This panel closes the harness end of a steel housing and anchors the harness. Datum: the housing's rear edge, its centreline and the chassis floor, in mm. Left and right are as seen looking back, from inside the housing towards the harness.
- Housing inside: 88 wide, roof underside 79 high. Countersunk M3 holes: sides 5 ahead of the edge, 28 high on both and 68 high on the right; roof 14.5 ahead, 39 left.
- A circuit board ends 1 ahead of the edge, its top 12 high.
- Chassis boss: 14.5 behind, 38.5 right, top 6 high, for an M4 or 6-32 screw.
- Harness: 60 wires in a trunk 18 across, centred 66 high. Plugs are already fitted and the other ends soldered to the board.
- A pull of 100 N straight back must not reach the solder joints.
- At least 2,000 mm² open for air at up to 40 °C.
- 20,000 a year.

With both ends of the harness already fitted, the wires can't be threaded, so the panel has a notch open at the top. It is 26 wide, which leaves 4 mm each side of the trunk for an edge guard. Under it a tongue 18 wide is bent out, with a T-head that stops a cable tie from slipping off.

I use 1 mm galvanised steel from a progressive die. The tongue puts 100 N on the middle of an 83.2 span, about 1,860 N·mm. The flat strip below the notch, 13.5 high, would see 820 MPa. A rib 3 deep brings that to about 200, to be proved by a pull test.

Two side flanges and a roof lug have drawn M3 collars for the housing's screws. A foot at the lower right reaches the boss, with a 4.5 hole. The 35 vents, most of the outer ones widened towards the flanges, open 2,300 mm².

CAD program (FreeCAD, mm):

```python
"""Rear panel. x runs back from the housing's front, so its rear edge is at x = 118; y is positive to the left of the centreline, z is up from the chassis floor."""

import FreeCAD as App
import Part
from FreeCAD import Vector
from math import copysign, sqrt

SHEET, BEND = 1, 1.2
OUTER = BEND + SHEET
LENGTH = 118
WIDTH = 90
HEIGHT = 80
INSIDE = WIDTH / 2 - SHEET
FLAT = WIDTH / 2 - OUTER
M3 = 3
COLLAR_D = 4
COLLAR_H = 1.1
GAP = 1.5
RELIEF = 0.5
PANEL_SCREW_X = 113
TOP_SCREW = (103.5, 39)
SIDE_SCREWS = [(-1, 28), (-1, 68), (1, 28)]  # side and height
PANEL_SIDE, PANEL_LOW, PANEL_TOP, REAR = INSIDE - 0.2, 13.5, HEIGHT - SHEET, LENGTH + SHEET
FLANGE_Z, FLANGE_TIP, LUG_Y, LUG_EDGE, LUG_TIP = (21, 73), 108.5, 34, FLAT - 0.2, 99
HEEL_Z, HEEL_Y, HEEL_TIP, HEEL_HOLE, HEEL_D = 6, -33, 137.5, (132.5, -38.5), 4.5  # for an M4 or 6-32 chassis screw
EXIT_Z = 66
EXIT_W = 26
TRUNK_R = 9
TONGUE_Z, TONGUE_HEAD, TONGUE_TIP, TONGUE_EAR = EXIT_Z - TRUNK_R, 126.5, 129.5, 1.5
EXIT_FLOOR = TONGUE_Z - OUTER - RELIEF
RIB_Z, RIB_L, RIB_W, RIB_H = 46, 71, 2.5, 3
VENT, VENT_PITCH, VENT_COUNT, VENT_WIDER = 7.6, 9, (8, 7), 4.2  # above the lowest row, the outer vents run on to the flanges
VENT_GRID = [(VENT_PITCH * (i - (VENT_COUNT[0] - 1) / 2), RIB_Z + VENT_PITCH * (j - (VENT_COUNT[1] - 1) / 2))
             for i in range(VENT_COUNT[0]) for j in range(VENT_COUNT[1])]
VENTS = [(y + copysign(VENT_WIDER / 2, y), z, VENT + VENT_WIDER) if abs(y) > 3 * VENT_PITCH and z > FLANGE_Z[0] else (y, z, VENT) for y, z in VENT_GRID
         if z < RIB_Z or z > RIB_Z and abs(y) > EXIT_W / 2 + VENT and (y, z) != max(VENT_GRID)]  # none at rib, notch and lug; 42% of the face is open
PANEL_FLAT = PANEL_SIDE - OUTER
PANEL_OUTLINE = [(PANEL_FLAT, PANEL_LOW), (PANEL_FLAT, FLANGE_Z[1] + GAP), (LUG_EDGE, FLANGE_Z[1] + GAP), (LUG_EDGE, PANEL_TOP - OUTER),
                 (LUG_Y, PANEL_TOP - OUTER), (LUG_Y, PANEL_TOP - OUTER - RELIEF), (LUG_Y - GAP, PANEL_TOP - OUTER - RELIEF),
                 (LUG_Y - GAP, PANEL_TOP - RELIEF), (-PANEL_FLAT, PANEL_TOP - RELIEF), (-PANEL_FLAT, FLANGE_Z[0] - GAP), (-INSIDE, FLANGE_Z[0] - GAP),
                 (-INSIDE, HEEL_Z + OUTER), (HEEL_Y, HEEL_Z + OUTER), (HEEL_Y, PANEL_LOW)]


def collar(body, seat, inward):
    """A drawn and tapped M3 collar on the sheet's inner face."""
    body = body.fuse(Part.makeCylinder(COLLAR_D / 2, COLLAR_H, seat, inward))
    return body.cut(Part.makeCylinder(M3 / 2, COLLAR_H + SHEET, seat - inward * SHEET, inward))


def angle(origin, x_dir, z_dir, width, leg):
    """A bend and its leg: the bend starts at the plane's origin along x and turns toward y."""
    k = sqrt(0.5)

    def point(x, y):
        return Vector(x, y, -width / 2)

    profile = Part.Wire([
        Part.Arc(point(0, 0), point(OUTER * k, OUTER - OUTER * k), point(OUTER, OUTER)).toShape(),
        Part.LineSegment(point(OUTER, OUTER), point(OUTER, leg)).toShape(),
        Part.LineSegment(point(OUTER, leg), point(BEND, leg)).toShape(),
        Part.LineSegment(point(BEND, leg), point(BEND, OUTER)).toShape(),
        Part.Arc(point(BEND, OUTER), point(BEND * k, OUTER - BEND * k), point(0, SHEET)).toShape(),
        Part.LineSegment(point(0, SHEET), point(0, 0)).toShape(),
    ])
    part = Part.Face(profile).extrude(Vector(0, 0, width))
    corners = [e for e in part.Edges
               if all(abs(v.Y - leg) < 1e-6 for v in e.Vertexes) and abs(e.Vertexes[0].Z - e.Vertexes[-1].Z) < 1e-6]
    part = part.makeFillet(1, corners)
    x, z = Vector(*x_dir), Vector(*z_dir)
    part.Placement = App.Placement(Vector(*origin), App.Rotation(x, z.cross(x), z))
    return part


def rounded(box, axis):
    """The box with its edges along the axis rounded."""
    edges = [e for e in box.Edges if (e.Vertexes[1].Point - e.Vertexes[0].Point).cross(axis).Length < 1e-6]
    return box.makeFillet(0.5, edges)


def slot(x, length, width):
    """A slot's outline across the panel at rib height."""
    r = width / 2
    h = length / 2 - r
    a, b = Vector(x, -h, RIB_Z + r), Vector(x, h, RIB_Z + r)
    c, d = Vector(x, h, RIB_Z - r), Vector(x, -h, RIB_Z - r)
    return Part.Wire([
        Part.LineSegment(a, b).toShape(),
        Part.Arc(b, Vector(x, h + r, RIB_Z), c).toShape(),
        Part.LineSegment(c, d).toShape(),
        Part.Arc(d, Vector(x, -h - r, RIB_Z), a).toShape(),
    ])


X, Z = Vector(1, 0, 0), Vector(0, 0, 1)

outline = [Vector(LENGTH, y, z) for y, z in PANEL_OUTLINE]
panel = Part.Face(Part.makePolygon(outline + outline[:1])).extrude(X * SHEET)
panel = panel.cut([rounded(Part.makeBox(SHEET, width, VENT, Vector(LENGTH, y - width / 2, z - VENT / 2)), X) for y, z, width in VENTS])
panel = panel.cut(rounded(Part.makeBox(SHEET, EXIT_W, HEIGHT, Vector(LENGTH, -EXIT_W / 2, EXIT_FLOOR)), X))
panel = panel.fuse(Part.makeBox(SHEET, 2 * TRUNK_R, RELIEF, Vector(LENGTH, -TRUNK_R, EXIT_FLOOR)))

rib = Part.makeLoft([slot(LENGTH, RIB_L + 2 * RIB_H, RIB_W + 2 * RIB_H), slot(LENGTH - RIB_H, RIB_L, RIB_W)], True, True)
panel = panel.fuse(rib).cut(rib.translated(X * SHEET))

panel = panel.fuse(angle((LENGTH, 0, TONGUE_Z - OUTER), (0, 0, 1), (0, 1, 0), 2 * TRUNK_R, TONGUE_TIP - LENGTH))
head_w = 2 * (TRUNK_R + TONGUE_EAR)
panel = panel.fuse(rounded(Part.makeBox(TONGUE_TIP - TONGUE_HEAD, head_w, SHEET, Vector(TONGUE_HEAD, -head_w / 2, TONGUE_Z - SHEET)), Z))
for s in (-1, 1):
    panel = panel.fuse(angle((REAR, s * PANEL_FLAT, sum(FLANGE_Z) / 2), (0, s, 0), (0, 0, s), FLANGE_Z[1] - FLANGE_Z[0], REAR - FLANGE_TIP))
panel = panel.fuse(angle((REAR, (LUG_Y + LUG_EDGE) / 2, PANEL_TOP - OUTER), (0, 0, 1), (0, -1, 0), LUG_EDGE - LUG_Y, REAR - LUG_TIP))
panel = panel.fuse(angle((LENGTH, (HEEL_Y - INSIDE) / 2, HEEL_Z + OUTER), (0, 0, -1), (0, -1, 0), HEEL_Y + INSIDE, HEEL_TIP - LENGTH))

panel = collar(panel, Vector(*TOP_SCREW, PANEL_TOP - SHEET), Vector(0, 0, -1))
for s, z in SIDE_SCREWS:
    panel = collar(panel, Vector(PANEL_SCREW_X, s * (PANEL_SIDE - SHEET), z), Vector(0, -s, 0))
panel = panel.cut(Part.makeCylinder(HEEL_D / 2, SHEET, Vector(*HEEL_HOLE, HEEL_Z)))

result = panel.removeSplitter()
Part.show(result)
```
